A 24 V brake magnet needs a former for its coil.
- It sits in a ring-shaped iron pocket, Ø24 to Ø34 and 15.3 mm deep, with its rear end on the pocket's floor.
- At 180° a slot 6.6 mm wide runs through the iron's whole length, from 17 mm off the axis outward to 22 mm.
- Winding: 1,200 turns of 0.17 mm wire, 0.19 mm over the enamel, in layers. The innermost end must get out without crossing the other layers.
- Both ends are soldered to two 0.64 mm square pins, 2.54 mm apart and 19.5 mm from the axis. The pins point forward in the slot, into a socket 5.8 mm wide.
- The coil gives off 6.8 W and is potted in epoxy after fitting.
- Number: 20,000 a year.

The wire fills most of the pocket, so the walls must be thin. Eighteen layers of 67 turns need 18 × 0.19 = 3.4 mm of depth and 67 × 0.19 = 12.7 mm of length. A tube of Ø26.1 and flanges of 0.8 mm leave 13.0 mm between them at the tube, inside an overall 14.8 mm. The flanges are Ø33.8, with 0.1 mm of play a side in the iron.

PBT with glass is injection moulded, with two slides for the winding room. The bore has 0.55° of draft for the core.

A lug at the rear flange, 5.8 mm wide and 1.5 mm thick, reaches into the iron's slot and carries the pins. Two slots, 1 mm wide, run through that flange down to the tube. The first turn's end runs outward in one of them, within the flange's 0.8 mm and clear of the layers above it; behind the flange there is no room, as it rests on the iron. The 0.8 mm pin holes are drilled, which spares the mould two fragile core pins.

The model, in FreeCAD:

```python
"""Brake spool. z runs from its front end, at 0, to the rear end on the pocket's floor; the iron's slot lies toward -x."""

import math

import FreeCAD as App
import Part
from FreeCAD import Vector

PIN_HOLE = 0.8
HEADER_PITCH = 2.54
COIL_ID = 24
COIL_OD = 34
SPOOL_WALL, SPOOL_PLAY, SPOOL_L = 0.8, 0.1, 14.8
SPOOL_ID, SPOOL_OD = COIL_ID + 2 * SPOOL_PLAY, COIL_OD - 2 * SPOOL_PLAY
SPOOL_TUBE_D = SPOOL_ID + 2 * SPOOL_WALL + 0.3
TERMINAL_X, TERMINAL_WAYS = -19.5, [k * HEADER_PITCH / 2 for k in (-1, 1)]  # two pins in a lug of the spool take the ends of the winding
SPOOL_LUG, WIRE_SLOT_W = (3.6, 5.8, 1.5), 1  # out, across, thick


def tan(degrees):
    return math.tan(math.radians(degrees))


def turned(profile):
    """A solid of revolution from (diameter, z) corners."""
    points = [Vector(d / 2, 0, z) for d, z in profile]
    face = Part.Face(Part.makePolygon(points + points[:1]))
    return face.revolve(Vector(0, 0, 0), Vector(0, 0, 1), 360)


def wire_slots():
    """Both ends of the winding leave through the rear flange, the start under all its layers."""
    length = -TERMINAL_X - (SPOOL_LUG[0] + SPOOL_TUBE_D) / 2
    depth = SPOOL_WALL + 0.1
    return [Part.makeBox(length, WIRE_SLOT_W, depth,
                         Vector(TERMINAL_X + SPOOL_LUG[0] / 2, y - WIRE_SLOT_W / 2, SPOOL_L - depth))
            for y in TERMINAL_WAYS]


def spool_moulding():
    flange = SPOOL_L - SPOOL_WALL
    spool = turned([(SPOOL_ID, 0), (SPOOL_OD, 0), (SPOOL_OD, SPOOL_WALL), (SPOOL_TUBE_D, SPOOL_WALL + 0.1), (SPOOL_TUBE_D, flange - 0.1),
                    (SPOOL_OD, flange), (SPOOL_OD, SPOOL_L), (SPOOL_ID + 2 * SPOOL_L * tan(0.55), SPOOL_L)])
    out, across, thick = SPOOL_LUG
    lug = Part.makeBox(out, across, thick, Vector(TERMINAL_X - out / 2, -across / 2, flange))
    neck = Part.makeBox(out, across, SPOOL_WALL, Vector(TERMINAL_X, -across / 2, flange))
    return spool.multiFuse([lug, neck]).removeSplitter().cut(wire_slots())


pin_holes = [Part.makeCylinder(PIN_HOLE / 2, 2 * SPOOL_L, Vector(TERMINAL_X, y, 0)) for y in TERMINAL_WAYS]

result = spool_moulding().cut(pin_holes).removeSplitter()
Part.show(result)
```
